A working head swings through 38 degrees on two pivots, and each needs a bearing between a steel boss of 30 mm bore, 28 mm long, and a fixed steel sleeve of 24.8 mm outside diameter and 30 mm length. The movement is slow, a few strokes a minute at most, but the load reaches 6.3 kN on each pivot in a jolt, amid dust and wet soil. The machine's makers need 600 a year, and dealers must be able to replace the bearing in the yard.

Slow, short swings under load suit a plain bearing. A ball bearing would rock on the same few balls and dent its races.

The pressure is 6,300 / (25 × 27) = 9.3 MPa, low for phosphor bronze, which also puts up with grit better than a thin lined bush. It wears before the steel sleeve does.

The bush is turned from bronze tube to 30.06 mm outside, so it presses into the 30 mm boss and stays put without a screw. Pressing closes the 25 mm bore by about 0.05, which leaves 0.15 mm of play on the sleeve, enough for two pivots that were welded in place.

It is as long as the boss, 28 mm, so the sleeve stands 1 mm proud at each end and can be clamped without pinching the bush. Leads of 0.4 mm at both ends, inside and out, guide both fits. An old bush is driven out and a new one pressed in.

Phosphor bronze that runs dry in wet soil soon wears and scores its sleeve, so the bush takes grease. A 4 mm hole goes through the wall at mid-length, and a groove in the bore, 3 mm wide and 1 mm deep, runs through the hole to 5 mm short of each end. Both are deburred, so that they neither scrape the boss nor wipe the sleeve dry. The bush is pressed in with its hole to the rear, under the boss's nipple and away from the load, so the pressure stays as reckoned. Lithium grease is pumped in after each day's work, until it comes out clean at the ends.

The boss's designer is asked for an M6 grease nipple at the rear, at mid-length, over the hole. The designer of the lift arm, in which the boss is welded, is asked for a notch there, 20 mm wide and from the arm's rear edge to the boss, to let the grease gun on. Until both are made, no grease reaches the bush.

The model, in CadQuery:

```python
"""Pivot bush."""

import cadquery as cq

BOSS_L, BUSH_D, SLEEVE_D = 28, 30, 25
GREASE_HOLE_D, GROOVE_W, GROOVE_DEPTH, GROOVE_END = 4, 3, 1, 5  # the groove stops short of each end, to keep the grease in

bore, outside, length = SLEEVE_D, BUSH_D + 0.06, BOSS_L
lead = 0.4

bush = (
    cq.Workplane("XY")
    .circle(outside / 2)
    .circle(bore / 2)
    .extrude(length)
    .faces("<Z or >Z")
    .edges()
    .chamfer(lead)
)

# grease groove and hole, on the side that faces the rear when fitted
groove = cq.Workplane("XY", origin=(0, 0, BOSS_L / 2)).box(
    SLEEVE_D / 2 + GROOVE_DEPTH, GROOVE_W, BOSS_L - 2 * GROOVE_END, centered=(False, True, True)
)
grease_hole = cq.Workplane("YZ", origin=(0, 0, BOSS_L / 2)).circle(GREASE_HOLE_D / 2).extrude(BUSH_D)

result = bush.cut(groove).cut(grease_hole)
```
